Warm air leaves our cabinet through a window high in the right door. Please design the inner grille that covers it and keeps the filter mat in place. One per cabinet, 300 a year.

All sizes are from the window's centre. The window is 528 wide and 158 high. The mat fills it and is 17 mm thick; the rain hood outside leaves it 16.5 mm, measured from the door's inner face, on which the grille lies.

Around the window are twelve M4 threads: at x = 0, ±138.5 and ±277 with z = ±87, and two more at x = ±277, z = 0. Room on the door is 600 x 230 mm.

Air moves by convection only, so keep the open area large. A finger must not get through, and no air should slip round the mat's edge. The grille comes off from inside with a hand tool whenever the mat is changed.

The grille only has to press a soft mat by 0.5 mm, so a flat plate does. It is 1.5 mm galvanised DX51D, 574 x 194 mm, which covers the window's rim by 23 mm at the sides and 18 mm above and below.

Slots 6 mm wide stop a finger. There are four columns of thirteen, each slot 112 long, with 6 mm bars between the rows. Together they open 345 cm², 41% of the window. The slotted field ends 4 mm inside the mat's edge on all sides, so the air has to pass through the mat.

The twelve holes are 4.8 mm for M4, which allows for a door that has been welded and coated.

With 52 slots and no bends, laser cutting makes it in one step without a tool of its own. The edges are brushed and the plate is powder coated.

The model, in CadQuery:

```python
"""Right vent, drawn lying flat from the window's centre: y is the brief's z, and the face at z = 0 lies on the door."""

import cadquery as cq

THIN = 1.5
RIGHT_VENT = (314, 1209, 574, 194, 112, 136, 13, 12, 5, 3)
VENT_COLUMNS, VENT_SLOT, VENT_EDGE, VENT_HOLE = 4, 6, 10, 4.8

_, _, w, h, length, pitch, rows, row_pitch, across, up = RIGHT_VENT
screws_w, screws_h = w - 2 * VENT_EDGE, h - 2 * VENT_EDGE

result = (
    cq.Workplane("XY")
    .box(w, h, THIN, centered=(True, True, False))
    .edges("|Z")
    .fillet(4)
    .faces(">Z")
    .workplane()
    .rarray(screws_w / (across - 1), screws_h, across, 2)
    .hole(VENT_HOLE)
    .rarray(screws_w, screws_h / (up - 1), 2, up - 2)
    .hole(VENT_HOLE)
    .rarray(pitch, row_pitch, VENT_COLUMNS, rows)
    .slot2D(length, VENT_SLOT)
    .cutThruAll()
)
```
